In a compound nail nipper, a jaw's forked tail is driven by a tongue on the handle, and this part is the hinge between them. The fork's two cheeks are each 3.1 mm thick, with outer faces 9 mm apart and 3.00 mm H6 bores in line. The tongue between them is 2.7 mm thick, has a 3.035 mm bore and swings about 30° at every cut. The joint carries 0.8 kN in a hard cut and 1.6 kN at proof. Nothing may stand out to catch a glove, and the joint is washed, oiled and steamed. The yearly need is 10,000, two for each tool.

The pin should stay still in the cheeks and let only the tongue turn. I make it 3.015 mm to h5, which leaves 4 to 15 µm of press in the H6 bores and about 0.02 mm of play in the tongue. A standard m6 dowel is at most 8 µm oversize and could be loose in the largest bore, so the pin is made specially.

At proof, double shear is 1,600/(2 × 7.1) = 113 MPa. The pressure on the tongue is 1,600/(3.015 × 2.7) = 197 MPa, on a surface that rubs, so it is 420 stainless, turned, hardened and ground. It is 9 mm long, flush with both cheeks. Only the end that enters first has a 0.3 mm chamfer.

The model, in FreeCAD:

```python
"""Link pin."""

import FreeCAD as App
import Part
from FreeCAD import Vector

THICK = 9
PIN_D, PRESS = 3, 0.015  # the hard link pins are so much larger than the bores of the forks
LINK_D = PIN_D + PRESS
BREAK = 0.3

upper = Part.makeCylinder(LINK_D / 2, THICK / 2)
lower = Part.makeCylinder(LINK_D / 2, THICK / 2, Vector(0, 0, -THICK / 2))
pin = upper.fuse(lower)

bottom_edges = [e for e in pin.Edges if e.BoundBox.ZMax < -THICK / 2 + 0.1]
result = pin.makeChamfer(BREAK, bottom_edges)

Part.show(result)
```
